A vacuum interrupter's ceramic tube is closed by a metal cap at each end. One design should serve both ends.

- Ceramic: 100 mm outside, 88 mm bore with a 1 mm chamfer. The cap's outer face lies 17 mm beyond the ceramic's end.
- Fixed end: a copper stem passes through with a neck of 32 mm, and its 38 mm head rests on the outer face.
- Moving end: a bellows, 34 mm inside and 48 outside, is brazed round the opening on the vacuum side. A plastic guide with a 31.8 mm neck enters from outside.
- At both ends a ring-shaped screen, 52 mm inside and 82 outside, lies flat on the inner face.
- Air presses on it from outside for life. All metal joints are brazed in vacuum.
- The stem carries 630 A at 50 Hz.
- 7,200 a year.

I draw the cap as a cup from 1.5 mm stainless sheet, 96 mm across and 17 high, with its open edge brazed on the ceramic's end face. Steel shrinks more than alumina: on a radius of 47 mm, cooling by 750 K makes a difference of about 0.35 mm. A thin, standing wall can bend by that much, where a thick flat lid would pull at the ceramic.

Air pressure bends the floor. Taken as a clamped disc it sees 0.75 x 0.1 x (46.5/1.5)² = 72 MPa, which annealed 304 carries.

This grade is hardly magnetic, so the alternating current in the stem doesn't heat the cap as it would mild steel.

The hole is 32.1 mm: 0.05 mm a side for the braze round the stem, and room for the guide's neck. With an inner corner of 4 mm the floor is flat to 85 mm, enough for the 82 mm screen.

At 7,200 a year, blanking and drawing tools of this size pay. Nickel plating lets the braze wet the steel.

The model, in build123d:

```python
"""End cap."""

from build123d import *

END_CAP_R = 48
END_CAP_H = 17
END_CAP_T = 1.5
CUP_CORNER = 4
NECK_D = 32


def outline(*corners):
    """A closed sketch through corners (u, v), or (u, v, fillet radius)."""
    area = sum(a[0] * b[1] - b[0] * a[1] for a, b in zip(corners, corners[1:] + corners[:1]))
    with BuildSketch() as sketch:
        Polygon(*[c[:2] for c in (corners if area > 0 else corners[::-1])], align=None)
        for u, v, radius in (c for c in corners if len(c) > 2):
            fillet(sketch.vertices().sort_by_distance((u, v, 0))[0], radius)
    return sketch.sketch


def folded(t, *line, radius=None):
    """The section of a bent sheet whose metal lies to the left of the line. The inside radius is t unless given."""
    radius = radius or t
    ways = [(Vector(b) - Vector(a)).normalized() for a, b in zip(line, line[1:])]
    near, far = [], []
    for point, before, after in zip(line, ways[:1] + ways, ways + ways[-1:]):
        mitre = (before + after) * (t / (1 + before.dot(after)))
        bend = before.cross(after).Z
        radii = [(), ()] if abs(bend) < 1e-6 else [(radius + t,), (radius,)][:: 1 if bend > 0 else -1]
        near.append((*point, *radii[0]))
        far.append((point[0] - mitre.Y, point[1] + mitre.X, *radii[1]))
    return outline(*near, *far[::-1])


def turn(sketch, mode=Mode.ADD, place=Location()):
    """Revolves a sketch of (radius, height) about the z axis of place."""
    revolve(place * Plane.XZ.location * sketch, Axis.Z.located(place), mode=mode)


def drawn_cup(hole_r, r, height, t):
    turn(folded(t, (hole_r, 0), (r, 0), (r, height), radius=CUP_CORNER))


with BuildPart() as p:
    drawn_cup(NECK_D / 2 + 0.05, END_CAP_R, END_CAP_H, END_CAP_T)

result = p.part
```
